The sampler's column houses a motor and a circuit board, and is open on its left side and on top. Design the cover for both openings. It should come off with a hexagon key.

Take x from the column's left edge, y from its front face, z from the base's top. The column is 65 × 245 × 395.5 mm high. Its front and rear walls are 2 mm sheet with their top left corners rounded to 14 mm; the right wall's inner face is at x = 63, and it meets them in bends of 2 mm inside radius. The cover should finish flush with these edges.

M3 threads wait in a foot plate, whose edge is at x = 1.5, at z = 3, y = 35 and 210. Two more are in a plate whose top is at z = 394, at x = 58, y = 50 and 195. The base's edge falls away below z = 0 in a 12 mm rounding. Expect fuel drips and wiping. 100 a year.

Two openings that meet at a rounded corner suit one sheet with one bend. Aluminium 1.5 mm thick fills exactly the step between the column's edges and the two threaded plates, so the outside finishes flush. It carries no load except a hand, and aluminium keeps it light to lift away.

The bend has a 14 mm outside radius to follow the column's corners. The sheet is 240 mm wide between walls 241 mm apart, which leaves 0.5 mm a side for paint. On top it stops at x = 62, 1 mm short of the right wall. Square corners there would clear the column's inside bends by only 0.2 mm, and powder coat of some 0.08 mm on each part would take most of that. Both are therefore rounded to 2 mm, which leaves at least 0.5 mm all round.

The lower edge runs 1 mm past the base's top face. The base is rounded away there, so the edge hangs free and drips fall outside the joint. Four 3.4 mm holes meet the threads. The laser cuts everything in the flat, and the edges are brushed before powder coating.

The model, in OpenSCAD:

```openscad
// Column hood. The column's left edge is at x = 2, its front face at y = 10 and the base's top at z = 38.

$fn = 96;

CLEAR_3 = 3.4;
SHEET = 1.5;
BASE_D = 265;
BASE_TOP = 38;
COLUMN_X = [2, 67];
COLUMN_Y = [10, 255];
COLUMN_TOP = 433.5;
COLUMN_T = 2;
COLUMN_R = 14;
COLUMN_FOOT_T = 6;
WALL_X = COLUMN_X[1] - COLUMN_T;
ROOT_T = 8;
HOOD_SCREWS_Y = [60, BASE_D - 60];
HOOD_FOOT_SCREWS = [for (y = [45, BASE_D - 45]) [y, BASE_TOP + COLUMN_FOOT_T / 2]];

left = COLUMN_X[0];
right = WALL_X - 1;
front = COLUMN_Y[0] + COLUMN_T + 0.5;
back = COLUMN_Y[1] - COLUMN_T - 0.5;
corner_r = 2;
eps = 0.1;

// Points of the bend, from angle a to angle b.
function bend(r, a, b) = let (n = $fn / 4)
    [for (i = [0:n]) let (t = a + (b - a) * i / n)
        [left + COLUMN_R + r * cos(t), COLUMN_TOP - COLUMN_R + r * sin(t)]];

// The section of the folded sheet, drawn in x, z; its top runs past the right edge.
module section() {
    polygon(concat(
        [[left, BASE_TOP - 1]],
        bend(COLUMN_R, 180, 90),
        [[right + eps, COLUMN_TOP], [right + eps, COLUMN_TOP - SHEET]],
        bend(COLUMN_R - SHEET, 90, 180),
        [[left + SHEET, BASE_TOP - 1]]
    ));
}

// The outline from above; the top's corners clear the column's inside bends.
module outline() {
    hull() {
        translate([left - eps, front])
            square([COLUMN_R, back - front]);
        for (y = [front + corner_r, back - corner_r])
            translate([right - corner_r, y])
                circle(corner_r);
    }
}

difference() {
    intersection() {
        translate([0, back + eps, 0])
            rotate([90, 0, 0])
                linear_extrude(back - front + 2 * eps)
                    section();
        translate([0, 0, BASE_TOP - 1 - eps])
            linear_extrude(COLUMN_TOP - BASE_TOP + 1 + 2 * eps)
                outline();
    }

    for (p = HOOD_FOOT_SCREWS)
        translate([left - eps, p[0], p[1]])
            rotate([0, 90, 0])
                cylinder(d = CLEAR_3, h = SHEET + 2 * eps);

    for (y = HOOD_SCREWS_Y)
        translate([WALL_X - ROOT_T / 2 - 1, y, COLUMN_TOP - SHEET - eps])
            cylinder(d = CLEAR_3, h = SHEET + 2 * eps);
}
```
